- Joins a rotor pod to the end of a quadcopter's arm and sets the pod upright. 1,200 a year.
- Datum: the arm's end face, x = 0, outward positive.
- Arm: a 4.1 mm bore, up to 13 mm deep. A 1.7 mm tapping screw comes up from below at x = -6.5 and must bite in this part.
- Spacer with a 4.2 mm bore from x = 0 to 8.5.
- Pod: a socket from x = 8.5 to its floor at x = 24, 4.1 mm wide at the floor. A 1.5 mm pin crosses it horizontally at x = 11.75.
- Load: 15 N upward at x = 54, in a hard landing.
- Every gram counts in flight. Dry indoor air.

The bores call for 4 mm outside, so the open questions are material and wall. Bending at the arm's face is 15 N x 54 mm = 0.81 N·m. A tube with a 0.75 mm wall has a section modulus of 5.3 mm³, hence 153 MPa; 6061-T6 yields at about 240. A solid rod would be only 18% stiffer in bending but 64% heavier.

The length is 35 mm: 24 to the socket's floor and 11 in the arm. The screw's hole is 1.35 mm through both walls, so the thread bites twice. It weakens the top and bottom, but by there the moment has fallen to about 0.33 N·m, or 116 MPa.

The pin's hole is 1.55 mm, at 90° to the first. That angle sets the pod upright, so both are drilled in one jig. The tube is sawn from drawn stock, tumbled and anodised.

The model, in build123d:

```python
"""Stub. Here x = 0 is its inner end, 11 mm inside the arm's end face; z is up."""

from build123d import *

ROTOR_RADIUS = 155
ARM_TIP = 114
STUB_SCREW_AT = 107.5
STUB_SCREW_PILOT = 1.35
STUB_D = 4
STUB_WALL = 0.75
STUB_FROM = 103
STUB_L = 35
SLEEVE_L = 8.5
SOCKET_END = ARM_TIP + SLEEVE_L - ROTOR_RADIUS
COLLAR_L = 6.5
PIN_D = 1.5
PIN_X = SOCKET_END + COLLAR_L / 2

with BuildPart() as stub:
    with BuildSketch(Plane.YZ):
        Circle(STUB_D / 2)
        Circle(STUB_D / 2 - STUB_WALL, mode=Mode.SUBTRACT)
    extrude(amount=STUB_L)
    with Locations((STUB_SCREW_AT - STUB_FROM, 0, 0)):
        Cylinder(STUB_SCREW_PILOT / 2, 2 * STUB_D, mode=Mode.SUBTRACT)
    with Locations((ROTOR_RADIUS + PIN_X - STUB_FROM, 0, 0)):
        Cylinder(PIN_D / 2 + 0.025, 2 * STUB_D, rotation=(90, 0, 0), mode=Mode.SUBTRACT)

result = stub.part
```
